- The gripping surface on each of a robot gripper's two flexible fingers.
- Datum: the height on the finger's flat gripping face where its flexible part begins.
- Finger: 16 mm wide, ending 51 mm above the datum. Its gripping face, back and tip are drafted 0.6° from mid-width, so they lie 0.08 mm lower at both edges. It is 3.6 mm thick at the tip and 6 mm thick 8 mm below it, with a sloping back.
- With the gripper closed, the two fingers' faces stand 5.1 mm apart, and the gripping surfaces should then just meet.
- It must hold 0.8 kg between two pads, each pressed with 12.5 N, and must bend with the finger.
- It should also reach past the finger's tip, to pick up small things.
- Indoors, clean and dry.
- 400 a year.

Grip comes first: 0.8 kg weighs 7.8 N, and two pads at 12.5 N hold 15 N if the friction is 0.6. Rubber gives that and bends with the finger.

Half of the 5.1 mm gap is 2.55 mm. The pad takes 2.5 mm of it, and a glue film of 0.05 mm, or 0.13 mm at the finger's drafted edges, makes up the rest. The pad covers the full 16 mm width and runs from the start of the flexible part to 9 mm past the finger's tip, 60 mm in all. That end is solid rubber, for small things. Its corner at the back is rounded by 2.5 mm, but the one on the gripping side by only 0.5 mm. A radius of 2.5 mm there too leaves a notch between the ends of the closed pads: at a friction of 0.6, a flat thing less than 1.2 mm high on a table is pushed down and out of it. With 0.5 mm, that happens only to things less than 0.24 mm high.

A strip glued on flat would start to peel at its tip. So the pad wraps over the end as a cap, 8 mm down the finger's back and about 2 mm thick there. The cap also locates the pad while the glue sets.

The shape is the same right across its width, so it comes out of a simple two-part mould. Its sides need no draft, as soft rubber can be pulled free.

The model, in OpenSCAD:

```openscad
// Finger pad: x through its thickness, y up the finger, z across its width.
//
// The brief's datum is at y = 35, and the finger's gripping face at x = -12.

$fn = 96;

FINGER_W = 16;
FINGER_FACE = -12;
FINGER_BACK = 7;
FINGER_ROOT = [26, 35];
FINGER_TIP = 86;
FINGER_END = 3.6;
PAD_T = 2.5;
PAD_TIP = 95;
PAD_CAP = 78;
TIP_R = 2.5;
GRIP_R = 0.5;  // the gripping side stays sharp, to pick up thin things

// The finger's slanted back at that height.
function finger_back(v) =
    FINGER_BACK + (FINGER_FACE + FINGER_END - FINGER_BACK) * (v - FINGER_ROOT[1]) / (FINGER_TIP - FINGER_ROOT[1]);

// Points of an arc about c, from angle a0 to a1.
function arc(c, r, a0, a1, n = 24) =
    [for (i = [0:n]) let (a = a0 + (a1 - a0) * i / n) c + r * [cos(a), sin(a)]];

module finger_outline() {
    polygon([
        [FINGER_FACE, FINGER_ROOT[0]],
        [FINGER_BACK, FINGER_ROOT[0]],
        [FINGER_BACK, FINGER_ROOT[1]],
        [finger_back(FINGER_TIP), FINGER_TIP],
        [FINGER_FACE, FINGER_TIP]
    ]);
}

face = FINGER_FACE - PAD_T;
back = finger_back(PAD_CAP) + PAD_T - 0.5;
lean = atan((back - (face + 6)) / (PAD_TIP - PAD_CAP));  // of the pad's back, from upright

module pad_outline() {
    tip_x = face + 6 + TIP_R * tan(lean) - TIP_R / cos(lean);
    polygon(concat(
        [
            [face, FINGER_ROOT[1]],
            [FINGER_FACE, FINGER_ROOT[1]],
            [FINGER_FACE, PAD_CAP],
            [back, PAD_CAP]
        ],
        arc([tip_x, PAD_TIP - TIP_R], TIP_R, lean, 90),
        arc([face + GRIP_R, PAD_TIP - GRIP_R], GRIP_R, 90, 180)
    ));
}

linear_extrude(height = FINGER_W, center = true)
    difference() {
        pad_outline();
        finger_outline();
    }
```
